This body takes 100 W from a flat electric element and gives it to rising air inside a cabinet heater. It may reach 155 °C in 20 °C air. There is no fan and no earth.

Distances run forward from the heater's rear face and sideways from its centre plane.
- Element: 23.4 × 3.5 mm with round ends, 113 mm long, upright, centred 70.7 mm forward, broad faces sideways. It stands out 1.5 mm at each end. Its 0.2 mm insulating film needs close contact and mustn't be cut.
- Heat-proof holders above and below: seats 110.4 mm apart, reaching 4.2 mm past them. Each has two cheeks 3.5 mm apart, ending 26 mm forward and notched from 17.8 to 21.5 mm, and a fork 2.6 mm wide at 123 to 125 mm.
- Shell: 24.9 mm to each side, with a nose of that radius centred 106 mm forward.
- Behind: a screw head reaches 16 mm forward.

Make 30,000 a year.

Much surface at one constant section points to extrusion, in 6063-T6. The bar is sawn to 110 mm, tumbled so that no edge cuts the film, and anodised black to radiate better.

The outline is about 1.1 m long, which gives 0.12 m². At an assumed 7.5 W/m²K the rise is 100 / (0.12 × 7.5) = 111 K, or about 130 °C in 20 °C air.

Walls 3.3 mm thick lead heat from the pocket round two open loops to fins 2.2 mm thick. The fins end 21 mm out, which leaves 3.9 mm of air to the shell. The deepest gaps, beside the pocket, are 16 mm by 6.4 mm, a ratio of 2.5 that keeps the die's tongues stout.

The pocket is extruded 0.7 mm too thick, so the element slides in, and is then pressed shut on it. Grooves thin the pocket's ends, so that they give.

A 3.1 mm key on the back wall fits between the cheeks, and the nose fin fits the forks, so no screw enters the hot metal.

CAD program (build123d, mm):

```python
"""Heater profile."""

from build123d import *

NOSE_X = 106
HEATER_LONG, HEATER_BACK, LOOP_R, LOOP_WALL, KEY_L, KEY_T = 110, 18, 13, 3.3, 10, 3.1
FIN_T, FIN_TIP, FIN_PITCH, FINS_BEHIND, FINS_BEFORE = 2.2, 21, 8.6, 6, 4  # counted from the pocket's middle
NOSE_FINS, NOSE_FIN_ANGLE, INNER_FINS, INNER_FIN_L = 5, 30, (-4, -3, 3, 4), 8
HEATER_X = HEATER_BACK + FIN_T / 2 + FINS_BEHIND * FIN_PITCH
STONE_T = 2.5
FOIL_T = 0.3
FILM = 0.2
BORE_W = 23
BORE_T = STONE_T + 2 * FOIL_T


def span(u0, u1, v0, v1, mode=Mode.ADD):
    """A rectangle between bounds, in the open sketch."""
    with Locations(((u0 + u1) / 2, (v0 + v1) / 2)):
        Rectangle(abs(u1 - u0), abs(v1 - v0), mode=mode)


def profile_section(opened=0):
    """Two finned loops, with the element's pocket between them at the origin."""
    back, nose, neck = HEATER_BACK - HEATER_X, NOSE_X - HEATER_X, 2 * FIN_PITCH - FIN_T / 2 + LOOP_WALL
    void = LOOP_R - LOOP_WALL
    with BuildSketch() as section:
        span(back, LOOP_WALL - neck, -LOOP_R, LOOP_R)
        span(neck - LOOP_WALL, nose, -LOOP_R, LOOP_R)
        Rectangle(2 * neck, BORE_T + opened + 2 * (FILM + LOOP_WALL))
        with Locations(*[(i * FIN_PITCH, 0) for i in range(-FINS_BEHIND, FINS_BEFORE + 1)]):
            SlotOverall(2 * FIN_TIP, FIN_T, rotation=90)
        with Locations((nose, 0)):
            Circle(LOOP_R)
            with PolarLocations((FIN_TIP + void) / 2, NOSE_FINS, -(NOSE_FINS // 2) * NOSE_FIN_ANGLE, NOSE_FINS * NOSE_FIN_ANGLE):
                SlotOverall(FIN_TIP - void, FIN_T)
            Circle(void, mode=Mode.SUBTRACT)
        span(neck, nose, -void, void, Mode.SUBTRACT)
        span(back + LOOP_WALL, -neck, -void, void, Mode.SUBTRACT)
        with GridLocations(2 * neck, 0, 2, 1):  # thins the pocket's ends, which give when it is pressed
            SlotOverall(10, 4, mode=Mode.SUBTRACT)
        span(back, back + KEY_L, -KEY_T / 2, KEY_T / 2)  # key between the holders' cheeks
        with Locations(*[(i * FIN_PITCH, s * (void - 2.5)) for i in INNER_FINS for s in (-1, 1)]):
            SlotOverall(INNER_FIN_L, FIN_T, rotation=90)
        for grow in (0.6, -1.2, 0.6):  # rounds roots and corners
            offset(amount=grow)
        SlotOverall(BORE_W + 0.8 * opened + 2 * FILM, BORE_T + opened + 2 * FILM, mode=Mode.SUBTRACT)
    return section.sketch


opened = 0

with BuildPart() as profile:
    extrude(profile_section(opened), amount=HEATER_LONG / 2, both=True)

result = profile.part
```
